A robot joint's brake contains a small slip clutch on the motor shaft, and this washer closes it at each end. The shaft is Ø24.94 with two flats 23 mm apart; the washer must turn with it but slide along it. On one side it bears on a friction washer, 25.2 x 36 mm. On the other lies either a disc spring, 39.6 mm outside, or a circlip. The springs press with up to 440 N, and the clutch slips at 4.1 N m, half of it through each washer. A brake pin with a Ø9 collar stands 28.2 mm from the shaft's axis and must not be touched. The stack is short, so thickness counts. Speed reaches 3,000 rpm, and the clutch runs dry. Three brakes per robot have two each, 300 a year.

Both ends of the clutch can use the same washer if it suits the larger neighbour, the disc spring. So it is Ø41, which supports the spring's 39.6 mm rim all round. The pin's collar comes within 23.7 mm of the axis, and the washer ends at 20.5 mm.

The hole is a Ø25.2 circle cut off by two flats 23.2 mm apart. That leaves 0.1 mm a side to slide on the shaft's flats. Each flat is about 9.6 mm long, so 2.05 N m press on its ends with about 2,050 / (2 x 4.8) = 214 N.

On an edge only 1.52 mm thick, soft steel would wear. Hard stainless spring strip 301 resists that, stays flat under the springs and does not rust in a dry clutch.

It is laser cut from the hard strip, which needs no heat treatment afterwards, and tumbled so that no burr cuts the friction washer.

CAD program (FreeCAD, mm):

```python
"""Large thrust washer."""

import math
import FreeCAD as App
import Part
from FreeCAD import Vector

SKIN = 1.52


class Size:
    """One size of joint module."""

    def __init__(self, shaft, disc, flats):
        self.shaft = shaft
        self.disc = disc  # disc spring: outside, inside, thickness
        self.flats = flats  # across the shaft's tail


LARGE = Size(shaft=12.5, disc=(39.6, 25.5, 0.5), flats=23)
PACK_PLAY = 0.2


def make_thrust_washer(s):
    """Two of them turn with the shaft's flats, and grip the brake's star, a spoked wheel that the pin stops, between friction washers. Disc springs of 440, 220 and 81 N make it slip at 4.1, 2 and 0.63 N m
    in the three sizes of joint. Behind the 100:1 gear that is 1.5 times the joint's rated torque or more, and under three quarters of what its gear bears for a moment."""
    r = s.shaft + PACK_PLAY / 2
    y = (s.flats + PACK_PLAY) / 2
    x = math.sqrt(r**2 - y**2)
    hole = Part.Wire([
        Part.LineSegment(Vector(-x, -y, 0), Vector(x, -y, 0)).toShape(),
        Part.Arc(Vector(x, -y, 0), Vector(r, 0, 0), Vector(x, y, 0)).toShape(),
        Part.LineSegment(Vector(x, y, 0), Vector(-x, y, 0)).toShape(),
        Part.Arc(Vector(-x, y, 0), Vector(-r, 0, 0), Vector(-x, -y, 0)).toShape(),
    ])
    washer = Part.makeCylinder(math.ceil(s.disc[0] + 1) / 2, SKIN)
    return washer.cut(Part.Face(hole).extrude(Vector(0, 0, SKIN)))


result = make_thrust_washer(LARGE)
Part.show(result)
```
